This nut holds a handle post to a swinging pressure plate and also ends the plate's stroke.

- Post: 10-32 UNF. It comes through an 8 mm hole in the 3 mm plate and ends 7.9 mm below the underside. The nut tightens against that underside and pulls against a flanged nut, threaded on the post at the plate's other face, whose spigot fills the hole.
- Stop: 96 mm from the hinge, the nut's far end lands on an aluminium floor. It must hold the plate's underside at least 14 mm off the floor there, or a rubber lip strikes a screw boss.
- Every extra millimetre leaves about 29 ml of compound in the box.
- Load: 75 N on each nut at the end of a stroke.
- It stands in wet, gritty compound and is washed daily.
- Two per box, 4,000 a year.

A standard nut is far too short to act as the stop, so this one is turned from hexagon bar in stainless 303, which cuts freely and does not rust in the compound.

It is 15 mm high, 1 mm over the least that keeps the rubber lip off the boss. More height would only waste compound. The 10-32 thread runs right through, and the post fills 7.9 mm of it, about ten threads.

The hexagon is 12 mm across flats, so it bears well outside the plate's 8 mm hole and takes a spanner. From 4.5 mm up, the nut tapers to 6.8 mm at the tip. The stop needs no more there, and about 1 mm of wall remains round the thread. It is tumbled and passivated.

CAD program (OpenSCAD, mm):

```openscad
// Plate nut, drawn tip up: z = 0 is the face that tightens against the plate's underside. In the box the tip points down to the floor.

$fn = 96;

UNF10_D = 4.83;
CONE_AF = 12;
CONE_H = 15;
CONE_HEX_H = 4.5;
CONE_TIP_D = 6.8;
eps = 0.01;

function corner(flats) = flats / sqrt(3);

bore = UNF10_D;
flats = CONE_AF;

// The cone meets the hexagon's corners at CONE_HEX_H and runs on down to z = 0
slope = (corner(flats) - CONE_TIP_D / 2) / (CONE_H - CONE_HEX_H);
base_r = CONE_TIP_D / 2 + slope * CONE_H;

module cone() {
    cylinder(h = CONE_H, r1 = base_r, r2 = CONE_TIP_D / 2);
}

difference() {
    intersection() {
        cylinder(h = CONE_H, r = corner(flats), $fn = 6);
        cone();
    }
    translate([0, 0, -eps])
        cylinder(h = CONE_H + 2 * eps, d = bore);
}
```
